Children must not reach the AAA cells of our toy transmitter without a tool, and the screw must stay with the cover when undone. Please design that cover.

Datum: the case's outer face, at the middle of the battery bay. The recess for the cover is 54.4 mm long in x and runs from y = -18.7 to 20.9, 1.5 mm deep. At its +y side a pocket 8.5 mm wide runs on to y = 29.8, 3.3 mm deep, with a screw boss behind it at y = 23.5. Below the -y edge, two hollows 7.8 mm wide at x = ±13 reach 3.6 mm under the case wall, from 1.4 to 3.1 mm deep.

The screw is 2.2 x 8 mm with a head 4.2 mm wide and 1.8 mm high; its shank is waisted to 1.5 mm over the first 3.4 mm. In a fall the cells push outward with up to 34 N. 200,000 a year.

Two hooks and one screw hold the door, so it opens only with a screwdriver. It is an ABS moulding, a 54 x 37 mm plate 1.5 mm thick and flush with the case. Tabs 7 mm wide reach 1.6 mm under the wall; the recess is long enough to slide them in.

The screw sits in an ear 3.3 mm deep, its head sunk below the surface. A lip 1.3 mm thick with a 1.8 mm hole surrounds the waist. The 2.2 mm thread is driven through once and can't fall back. Undone, the screw rises 2.1 mm in the lip and then lifts the door with it, about the tabs.

In a fall the screw takes 34 x 18.5/42 = 15 N. Where the ear leaves the plate, 8 mm wide and 1.5 mm thick, that bends it with 15 x 5 / 3 = 25 MPa, which ABS stands. Three shallow grooves give the thumb a grip.

CAD program (CadQuery, mm):

```python
"""Battery door. Its screw cuts through the ear's lip once, and then lies there by its waist. Undone, it swings the door open about the tabs and stays in it."""

import math
import cadquery as cq

TX_HEAD = 4.6
DOOR_T = 1.5
DOOR_L = 54
DOOR_W = 37
DOOR_TAB = 7
DOOR_TAB_X = 13
DOOR_SCREW_Y = 23.5
DOOR_EAR = 3.3
DOOR_LIP_D = 1.8


def peg(d, z0, z1, draft=1):
    """A round boss or core pin, d across at z0, that narrows toward z1."""
    height = z1 - z0
    top = d / 2 - height * math.tan(math.radians(draft))
    return cq.Workplane(obj=cq.Solid.makeCone(d / 2, top, height, cq.Vector(0, 0, z0)))


def block(w, l, z0, z1, r, draft=1):
    """A rib, pad or pocket, w by l at z0, that narrows toward z1."""
    inset = abs(z1 - z0) * math.tan(math.radians(draft))
    start = cq.Sketch().rect(w, l).vertices().fillet(r)
    end = cq.Sketch().rect(w - 2 * inset, l - 2 * inset).vertices().fillet(r - inset)
    return (
        cq.Workplane("XY", origin=(0, 0, z0))
        .placeSketch(start, end.moved(cq.Location(cq.Vector(0, 0, z1 - z0))))
        .loft(ruled=True)
    )


ear_end = DOOR_SCREW_Y + 3.9
door = block(DOOR_L, DOOR_W, DOOR_T, 0, 1).union(
    block(8, ear_end, DOOR_T, 0, 2).translate((0, ear_end / 2, 0))
)

# ear with the screw's head sunk in it
screw = (0, DOOR_SCREW_Y, 0)
door = (
    door.union(block(8, 7.8, DOOR_T, DOOR_EAR, 2).translate(screw))
    .cut(peg(TX_HEAD + 0.2, 0, DOOR_EAR - 1.3).translate(screw))
    .cut(cq.Workplane("XY", origin=screw).circle(DOOR_LIP_D / 2).extrude(DOOR_EAR))
)

tab = (
    cq.Workplane("YZ", origin=(DOOR_TAB_X, -DOOR_W / 2, 0))
    .polyline([(1.5, DOOR_T), (1.45, DOOR_T + 1.2), (-1.4, DOOR_T + 1.2), (-1.8, DOOR_T + 0.8), (-1.8, DOOR_T)])
    .close()
    .extrude(DOOR_TAB / 2, both=True)
)
door = door.union(tab).union(tab.mirror("YZ"))

for y in (9, 11.5, 14):  # thumb grooves
    door = door.cut(block(14, 1.2, 0, 0.35, 0.4, 10).translate((0, y, 0)))

result = door
```
